A 2 mm steel deck in an oil mist collector has three air slots, 76 mm wide and 376 long, side by side at 130 mm pitch. Filter gaskets press on it from below and suction pulls it up, so each land between two slots takes about 350 N, spread over a 450 mm span. Stiffen these two lands from above. Each is 54 mm wide, the deck is flat for 446 mm between its folded rims, and the next deck is 67 mm higher. The slots must stay open, since all the air leaves through them. The space is on the clean side but can carry a little oil. That is 600 pieces a year.

Alone, a land 54 mm wide and 2 mm thick has a section modulus of 54 × 4 / 6 = 36 mm³. The load bends it with 350 × 450 / 8 = 19,700 N mm, which gives 547 MPa, so it would yield.

An angle on top cures that: a 24 mm foot and a 20 mm upright leg, bent from the same 2 mm galvanised DX51D as the deck. Welded together, land and angle have a modulus of about 270 mm³, and the stress falls to 73 MPa.

The foot lies within the 54 mm land and leaves at least 13 mm to each slot. At 430 mm long the rib ends 8 mm short of the rims' bends, yet runs past both ends of the 376 mm slots. It is a plain laser-cut strip with one bend and no holes, welded down and powder coated with the cabinet.

The part in build123d (millimetres):

```python
"""Deck rib."""

from build123d import *

T2 = 2
DECK_RIM = 20
GUIDE_L = 430
ON = (Align.CENTER, Align.CENTER, Align.MIN)
FROM_X = (Align.MIN, Align.CENTER)


def flange(edge, toward, length, height, t, angle=90, leg=None):
    """A flange that starts at the middle of a sheet's edge; a negative angle folds it down."""
    axis = Axis((0, 0, 2 * t), (0, -1, 0)) if angle > 0 else Axis((0, 0, -t), (0, 1, 0))
    with BuildPart() as p:
        with BuildSketch(Plane.YZ):
            Rectangle(length, t, align=(Align.CENTER, Align.MIN))
        revolve(axis=axis, revolution_arc=abs(angle))
        add(Box(height - 2 * t, leg or length, t, align=(*FROM_X, Align.MIN), mode=Mode.PRIVATE).rotate(axis, abs(angle)))
    return Pos(*edge) * Rot(Z=toward) * p.part


with BuildPart() as p:
    Box(DECK_RIM, GUIDE_L, T2, align=ON)
    add(flange((DECK_RIM / 2, 0), 0, GUIDE_L, DECK_RIM, T2))

result = p.part
```
